Under a drone's lower frame plate, four of these fittings hold the landing legs; the maker needs 200 a year. The leg's upper end is a 20 mm tube that leans 15 degrees outward from upright. It ends 45 mm short of the plate's underside along the leg's axis, and has 3.2 mm cross-holes, running inboard to outboard, 16 and 32 mm below its end. Three screws come down through the plate, square to it, and reach 9 mm below. Measured from the point where the leg's axis meets the plate, they are an M4 at 8.5 mm inboard, and two M3 at 14 mm outboard, 8 mm to either side. The side of a battery box hangs 17 mm inboard of that point. A sensor lead with its plug must pass down the middle. In a hard landing the ground pushes the foot up with 184 N, 109 mm outboard of the same point. Rain and grit reach the part.

The landing tries to peel the fitting's inboard edge off the plate. It pivots on the outboard edge of the flange, about 88 mm from the load and 29 mm from the M4, so that screw takes up to 184 N x 88 / 29 = 560 N, or 64 MPa. This is why the larger screw goes inboard.

Most of the shape is round about the leg's axis, so I turn it from 6061 aluminium and then mill the flange at 15 degrees on an angle plate. The barrel is 24 mm across, bored 20.15 mm and 40 mm deep for the tube. Two cross bolts hold the tube, through holes drilled in a jig.

Above the tube, a 19 mm hollow saves mass. It stops 18 mm short of the seat, which leaves solid metal for the M4 thread, drilled 11.5 mm deep. The M3 holes are drilled as deep, but come out under the flange after 8 mm, which is thread enough. A 9 mm hole lets the lead through. The 40 mm flange is trimmed to 27 mm wide and to 12.5 mm inboard, just past the screws and 4 mm clear of the battery box. Paint protects it, with the bore and threads masked: a coat of 0.06 mm would take 0.12 mm of the tube's 0.15 mm play.

The model, in CadQuery:

```python
"""Leg socket. z runs up the leg's axis from the socket's lower mouth, and x points outboard; the axis meets the plate at z = 85.4.
From LEG_TOP on, heights in the constants count up the leg from the axis of the skid at its foot, at z = -336; the skid is a tube of LEG_D too, and lies on the ground."""

import math
import cadquery as cq

ARM_Z = 435
DECK = 16  # the lower plate's upper face lies this far under ARM_Z, the height of the frame's middle over the ground
PLATE_T = 2
PLATE_OUT = DECK + PLATE_T
LEG_D = 20
LEG_SPLAY = 15
LEG_TOP = (ARM_Z - PLATE_OUT - LEG_D / 2) / math.cos(math.radians(LEG_SPLAY))
STUB_SPAN = (296, 376)
SOCKET_D, SOCKET_START, SOCKET_BOLTS, SOCKET_HOLLOW, SOCKET_WAY_D = 24, 336, (344, 360), (19, 403), 9
SOCKET_BORE_D, SOCKET_THREAD = LEG_D + 0.15, 11.5
SOCKET_FLANGE_D, SOCKET_FLANGE_START, SOCKET_FLANGE_W, SOCKET_FLANGE_IN = 40, 410, 27, 12.5
SOCKET_HOLES, SOCKET_SCREWS = [(-8.5, 0), (14, 8), (14, -8)], (4, 3, 3)  # the inboard screw takes the pull of a landing


def cross_bolts(heights):
    return cq.Workplane("YZ").pushPoints([(0, z) for z in heights]).circle(3.2 / 2).extrude(LEG_D, both=True)


splay = math.radians(LEG_SPLAY)
SOCKET_SEAT = cq.Plane(
    origin=(0, 0, LEG_TOP - SOCKET_START),
    xDir=(math.cos(splay), 0, -math.sin(splay)),
    normal=(math.sin(splay), 0, math.cos(splay)),
)  # the face under the lower plate

# the flange, trimmed square to the seat
flange_z = SOCKET_FLANGE_START - SOCKET_START
trim = cq.Workplane(SOCKET_SEAT).center(30 - SOCKET_FLANGE_IN, 0).rect(60, SOCKET_FLANGE_W).extrude(-20)
flange = cq.Workplane("XY", origin=(0, 0, flange_z)).circle(SOCKET_FLANGE_D / 2).extrude(20).intersect(trim)

socket = (
    cq.Workplane("XY")
    .circle(SOCKET_D / 2)
    .extrude(flange_z)
    .union(flange)
    .faces("<Z")
    .workplane(origin=(0, 0, 0))
    .cskHole(SOCKET_BORE_D, LEG_D + 1, 90, STUB_SPAN[1] - SOCKET_START)
    .faces("<Z")
    .workplane(origin=(0, 0, 0))
    .hole(SOCKET_HOLLOW[0], SOCKET_HOLLOW[1] - SOCKET_START)
    .faces("<Z")
    .workplane(origin=(0, 0, 0))
    .hole(SOCKET_WAY_D)
    .cut(cross_bolts([z - SOCKET_START for z in SOCKET_BOLTS]))
)
for (x, y), d in zip(SOCKET_HOLES, SOCKET_SCREWS):
    socket = socket.cut(cq.Workplane(SOCKET_SEAT).moveTo(x, y).circle(d / 2).extrude(-SOCKET_THREAD))

result = socket
```
